A spraying drone needs a tank for 10 litres of crop chemicals, hung under its frame and filled from in front. Zero is at the height of the tank's top, 4 mm below the frame, in the middle between four upright stems of 18 mm. They stand at (±68, ±165) mm, each with a 44 mm collar whose upper face is 26 mm down and on which the tank rests, and rubber pads press on it from above. A filler neck with an 88.9 mm spigot and a 96 mm shoulder goes in at x = -300, and an outlet with a 23.9 mm spigot at the middle, 218 mm down. Behind, from x = 147 to 223, stands a pump whose top is 166 mm down. Liquid pulls with up to 180 N; sun and warmth move the walls; the filler must see when ten litres are in. 300 a year.

A hollow body of this size at 300 a year suits rotomoulding, whose mould is cheap. Polyethylene withstands the chemicals. The wall is 2.5 mm, with round corners and 1 degree of draft.

A rim 26 mm high runs round the top and widens into ears that rest on the collars. Polyethylene shrinks by some 3% as it cools, which is 5 mm at the stems, so the mould's cavity is cut that much larger than the tank drawn here. The ears' holes are 24 mm: 3 mm a side takes up 1% of scatter in the shrinkage, 1.8 mm, and 30 K of warmth, 1.1 mm.

The sides stand nearly upright for 112 mm and then taper to the outlet, which drains the tank and clears the pump. The filler sits on a nose whose floor slopes 10 degrees back into the belly. Three gutters, 6 mm deep, stiffen the flat top and drain it to both sides. There are two upright flutes in each side.

The room to the brim is more than ten litres, so a line 80 mm long and 0.6 mm proud marks the level on both sides, 57 mm below the top. The openings of 89 and 24 mm are cut in a jig.

CAD program (build123d, mm):

```python
"""Tank."""

import math
from functools import cache
from build123d import *

UP = (Align.CENTER, Align.CENTER, Align.MIN)
CUT = Mode.SUBTRACT


def sin(a):
    return math.sin(math.radians(a))


def cos(a):
    return math.cos(math.radians(a))


def tan(a):
    return math.tan(math.radians(a))


def both(x, y):
    """The four places mirrored about both axes."""
    return [(x, y), (-x, y), (-x, -y), (x, -y)]


TANK_WALL = 2.5
TANK_FRONT, TANK_REAR, TANK_HALF = -178, 243, 118
TANK_KNEE, TANK_DEEP, TANK_R, TANK_CORNER, SUMP = 112, 218, 20, 18, 17
RIM_H, RIM_OUT, RIM_R, RIM_CORNER, EAR_HALF, EAR_Y = 26, 8, 6, 40, 96, 193
EAR_HOLE, EAR_DRAFT = 24, 3  # 3 a side round the stems takes up 1% of scatter in the shrinkage and 30 K of warmth
TANK_BLEND, TANK_DRAFT = 1.5, 1
GUTTERS, GUTTER_R, GUTTER_DEEP = [-126, 0, 126], 12, 6  # they stiffen the top, and drain to both sides
FILLER_X, NOSE_R, NOSE_ROOT, NOSE_L, NOSE_DEEP, NOSE_SLOPE = -300, 52, 66, 175, 88, 10
MOUTH_D = 89
OUTLET_D = 24
FLUTE_X, FLUTE_R, FLUTE_DEEP, FLUTE_EDGE = 122, 22, 8, 9
FILL_Z, FILL_L, FILL_R, FILL_PROUD = -57, 80, 2, 0.6  # the fill line on both sides, engraved in the mould, from which the tank shrinks clear
LEG_X = 68
LEG_Y = 165


def creases(part):
    """The edges at which two faces of a part meet at an angle."""
    normals = {}
    for face in part.faces():
        for edge in face.edges():
            normals.setdefault(edge, []).append(face.normal_at(edge @ 0.5))
    return ShapeList(edge for edge, (one, *others) in normals.items() if others and one.get_angle(others[0]) > 10)


def nose_outline(out):
    lean, r = math.degrees(math.atan2(NOSE_ROOT - NOSE_R, TANK_FRONT - FILLER_X)), NOSE_R + out
    tip = (FILLER_X - r * sin(lean), r * cos(lean))
    root = (tip[0] + NOSE_L * cos(lean), tip[1] + NOSE_L * sin(lean))
    with BuildSketch() as outline:
        with BuildLine():
            ThreePointArc(tip, (FILLER_X - r, 0), (tip[0], -tip[1]))
            Polyline(tip, root, (root[0], -root[1]), (tip[0], -tip[1]))
        make_face()
    return outline.sketch


def gutter_outline(inset):
    """A gutter across the tank's top, seen along it: a round floor, whose sides are rounded into the top."""
    lean = math.degrees(math.acos(1 - GUTTER_DEEP / 2 / GUTTER_R))
    half, r = 2 * GUTTER_R * sin(lean), GUTTER_R - inset
    turn = (half - r * sin(lean), r * cos(lean) - GUTTER_R)
    with BuildSketch(Plane.XZ) as outline:
        with BuildLine():
            ThreePointArc(turn, (0, -GUTTER_DEEP - inset), (-turn[0], turn[1]))
            for s in (1, -1):
                TangentArc((s * half, -inset), (s * turn[0], turn[1]), tangent=(-s, 0))
            Polyline((half, -inset), (half, 1), (-half, 1), (-half, -inset))
        make_face()
    return outline.sketch


def fill_line():
    """A bead along x with round ends, as a ball cutter leaves it in the mould."""
    with BuildPart() as bead:
        with BuildSketch():
            SlotOverall(FILL_L, 2 * FILL_R)
            split(bisect_by=Plane.XZ)
        revolve(axis=Axis.X)
    return bead.part


@cache
def tank_form(inset):
    """The cooled tank's skin, set in by inset: its outside at 0, the room inside at one wall. The mould's cavity is larger by the shrinkage."""
    x0, x1, y, corner = TANK_FRONT + TANK_R, TANK_REAR - TANK_R, TANK_HALF - TANK_R, TANK_CORNER
    plan = [(x, s * (y - dy)) for s in (1, -1) for x, dy in ((x0, corner), (x0 + corner, 0), (x1 - corner, 0), (x1, corner))]
    narrow = 1 - TANK_KNEE * tan(TANK_DRAFT) / y
    with BuildPart() as nose:
        extrude(nose_outline(-inset), TANK_DEEP, dir=(0, 0, -1), taper=TANK_DRAFT)
        split(bisect_by=Plane((FILLER_X - NOSE_R, 0, -NOSE_DEEP), z_dir=(sin(NOSE_SLOPE), 0, cos(NOSE_SLOPE))).offset(inset))
        fillet([e for e in nose.faces().sort_by(Axis.Z)[0].edges() if e.center().X < TANK_FRONT], RIM_R - inset)
    with BuildPart() as belly:
        ConvexPolyhedron([(f * px, f * py, z) for px, py in plan for f, z in ((1, 0), (narrow, -TANK_KNEE))]
                         + [(*p, TANK_R - TANK_DEEP) for p in both(SUMP, SUMP / 2) + both(SUMP / 2, SUMP)], align=Align.NONE)
        offset(amount=TANK_R - inset, kind=Kind.ARC)
        with Locations([Location(p, (-math.copysign(TANK_DRAFT, p[1]), 0, 0)) for p in both(FLUTE_X, TANK_HALF + FLUTE_R - FLUTE_DEEP)]):
            Cylinder(FLUTE_R + inset, 2 * TANK_DEEP, mode=CUT)
        add(nose.part)
        split(bisect_by=Plane.XY.offset(-RIM_H / 2), keep=Keep.BOTTOM)
        fillet([e for e in creases(belly.part) if e.center().Z < -RIM_H and e.center().X < TANK_FRONT + TANK_R], RIM_R + inset)
        fillet([e for e in creases(belly.part) if e.center().Z < -RIM_H], FLUTE_EDGE - inset)
    with BuildPart() as form:
        with BuildSketch(Plane.XY.offset(-inset)) as outline:
            with Locations(((TANK_FRONT + TANK_REAR) / 2, 0)):
                RectangleRounded(TANK_REAR - TANK_FRONT + 2 * RIM_OUT, 2 * (TANK_HALF + RIM_OUT), RIM_CORNER)
            RectangleRounded(2 * EAR_HALF, 2 * EAR_Y, EAR_Y - LEG_Y)
            add(nose_outline(RIM_OUT))
            inside = both(EAR_HALF, TANK_HALF + RIM_OUT) + [(TANK_FRONT - RIM_OUT, s * (NOSE_ROOT + RIM_OUT)) for s in (1, -1)]
            fillet([outline.vertices().sort_by_distance(p)[0] for p in inside], 10)
            if inset:
                offset(amount=-inset)
        extrude(amount=2 * inset - RIM_H)
        for x in GUTTERS:
            extrude(Pos(x, 0, 0) * gutter_outline(inset), 2 * EAR_Y, both=True, mode=CUT)
        fillet(creases(form.part), RIM_R - inset)
        add(belly.part)
        fillet([e for e in creases(form.part) if abs(e.center().Z + RIM_H - inset) < 0.01], TANK_BLEND + inset)
        with Locations([Location((*p, -RIM_H / 2), (way, 0, 0)) for p in both(LEG_X, LEG_Y) for way in (0, 180)]):
            Cone(EAR_HOLE / 2 + inset, EAR_HOLE / 2 + inset + RIM_H * tan(EAR_DRAFT), RIM_H, align=UP, mode=CUT)
        fillet([e for e in creases(form.part) if abs(e.center().Y) > TANK_HALF + RIM_OUT], RIM_R - inset)
        if not inset:
            with Locations([(0, s * (TANK_HALF + FILL_Z * tan(TANK_DRAFT) + FILL_PROUD - FILL_R), FILL_Z) for s in (1, -1)]):
                add(fill_line())
    return form.part


with BuildPart() as tank:
    add(tank_form(0))
    add(tank_form(TANK_WALL), mode=CUT)
    with Locations((FILLER_X, 0, 0)):
        Cylinder(MOUTH_D / 2, 20, mode=CUT)
    with Locations((0, 0, -TANK_DEEP)):
        Cylinder(OUTLET_D / 2, 20, mode=CUT)

result = tank.part
```
